A hydraulic ram lifts two chain wheels together, and this piece carries them across its top. The rod's eye has a 60 mm bore and is 90 mm wide, with an M12 screw that comes down from its top. Measured from the eye's middle, the wheels are centred 140 mm to each side. They turn on sealed roller bearings with a bore of 30 mm and a width of 34 mm, whose inner rings are 41 mm outside. Each wheel presses down with 21 kN at full load, and the whole rises 460 mm at 30 mm/s. Dust and damp are normal. Build quantity is 60 a year.

Two loads of 21 kN hang out from a 90 mm eye, so this is a beam with a journal at each end. I turn it from 60 mm C45 bright bar, 324 long. The middle keeps the bar's diameter and is ground to 59.94 to enter the eye.

At the eye's edge the stress is 21,000 x 95 / 21,200 = 94 MPa. The 30 mm journals are the weakest place: the load acts 17 mm from the shoulder, 21,000 x 17 / 2,650 = 135 MPa, well within C45. Next to each journal a collar of 38 bears on the bearing's inner ring only, so the seals run free. A groove outside each bearing takes a standard retaining ring.

CAD program (CadQuery, mm):

```python
"""Crosshead."""

import cadquery as cq

WHEEL_BEARING = (30, 55, 34)
CROSSHEAD_D = 60
WHEEL_HALF = 140


def turned(points):
    """Points (radius, z) of a turned piece."""
    return cq.Workplane("XZ").polyline(points).close().revolve(360, (0, 0, 0), (0, 1, 0))


def journal(z, bearing):
    """Points of a bearing's journal from its shoulder at z, with the groove for a DIN 471 ring."""
    r, end = bearing[0] / 2 - 0.005, z + bearing[2]
    return [(19, z), (r, z), (r, end), (14.3, end), (14.3, end + 1.6), (r, end + 1.6), (r, end + 4), (r - 1, end + 5), (0, end + 5)]


r, shoulder = CROSSHEAD_D / 2 - 0.03, WHEEL_HALF - WHEEL_BEARING[2] / 2
end = [(r, shoulder - 6), (r - 1, shoulder - 5), (19, shoulder - 5), *journal(shoulder, WHEEL_BEARING)]

result = turned([(r, -z) for r, z in end[::-1]] + end)
```
